- Shields the bare solder cups of a battery plug at the tail of a drone.
- Datum: the plug's centre on the floor plate, x right, y backward, z up.
- Two hexagon posts, 4.5 across flats, flats facing sideways, stand at x ±10.25 and are 18 high. The plug's flange lies on them and reaches x ±13.5.
- The plug's body, 15.6 × 8.2, comes down to z 9. Its cups, 3.8 across at x ±3.6, reach down to z 4.7.
- Two leads, 4.5 thick, leave the cups forward.
- An antenna holder's foot, 11.7 wide and 4 high, lies on the floor. A cross slot in it, y 2.85 to 4.35, leaves a neck 7 wide and 2.45 high.
- Knocks and wet grass, no steady load.
- Needed: 500 a year.

The posts and the flange already give everything needed to hold the part, so it has no screws. Two sleeves slide down over the posts, and the flange shuts them in with 0.15 play. I print it upright in PA12. A mould wouldn't pay at 500 a year.

The sleeves stand 12 apart, which passes two 4.5 leads side by side. Behind the cups a wall 1.2 thick joins them and drops into the antenna holder's slot. A notch 7.3 wide and 2.6 high straddles the neck.

The wall is 8.5 high, 0.5 short of the plug's body. Above that height the sleeves are open toward the plug, so its body passes between them. Their pockets clear the hexagons by 0.15 at the inner flats, which keeps the part from sliding sideways, and by 0.15 at the front and back corners, which keeps it from twisting.

The model, in OpenSCAD:

```openscad
// Tail mount. Two sleeves on the tail standoffs, shut in under the plug's flange, and between them a wall that guards the solder cups.

$fn = 96;
eps = 0.01;

STANDOFF_L = 22;
CORNER_R = 1.2;
PRINT_GAP = 0.15;
PRINT_WALL = 1.2;
LEAD_WAY = 12;  // clear width for the buyer's two 12 AWG battery leads, which run forward from the plug
PLUG_SCREW_PITCH = 20.5;
PLUG_L = 15.6;
PLUG_W = 8.2;
PLUG_FLANGE_T = 4;
TAIL_POST_AF = 4.5;
TAIL_POST_L = STANDOFF_L - PLUG_FLANGE_T;
// the sleeves' outer face, front and back, about the plug's centre
SLEEVE_X = 16;
SLEEVE_Y = [-4, 4.2];
SLEEVE_R = 2.5;
// the wall between them, above which they clear the plug, and its notch for the antenna holder
TAIL_WALL_H = 8.5;
SADDLE_H = 2.6;
CLIP_W = 7;

front = SLEEVE_Y[0];
back = SLEEVE_Y[1];
height = TAIL_POST_L - PRINT_GAP;
flat = (PLUG_SCREW_PITCH - TAIL_POST_AF) / 2 - PRINT_GAP;
corner = TAIL_POST_AF / sqrt(3) + PRINT_GAP;

// A rectangle with its corners rounded.
module outline(x0, x1, y0, y1, radius = CORNER_R) {
    offset(r = radius)
        offset(delta = -radius)
            translate([x0, y0])
                square([x1 - x0, y1 - y0]);
}

// The tail mount's wall, which straddles the neck of the antenna holder.
module saddle_wall() {
    notch = CLIP_W + 2 * PRINT_GAP;
    difference() {
        translate([-PLUG_SCREW_PITCH / 2, back - PRINT_WALL, 0])
            cube([PLUG_SCREW_PITCH, PRINT_WALL, TAIL_WALL_H]);
        translate([-notch / 2, back - 1.5 * PRINT_WALL, -eps])
            cube([notch, 2 * PRINT_WALL, SADDLE_H + eps]);
    }
}

module sleeve() {
    linear_extrude(height)
        difference() {
            outline(LEAD_WAY / 2, SLEEVE_X, front, back, SLEEVE_R);
            outline(flat, SLEEVE_X - PRINT_WALL, -corner, corner);
        }
}

union() {
    difference() {
        for (side = [0, 1])
            mirror([side, 0, 0])
                sleeve();
        translate([-(PLUG_L + PRINT_WALL) / 2, -PLUG_W, TAIL_WALL_H])
            cube([PLUG_L + PRINT_WALL, 2 * PLUG_W, height]);
    }
    saddle_wall();
}
```
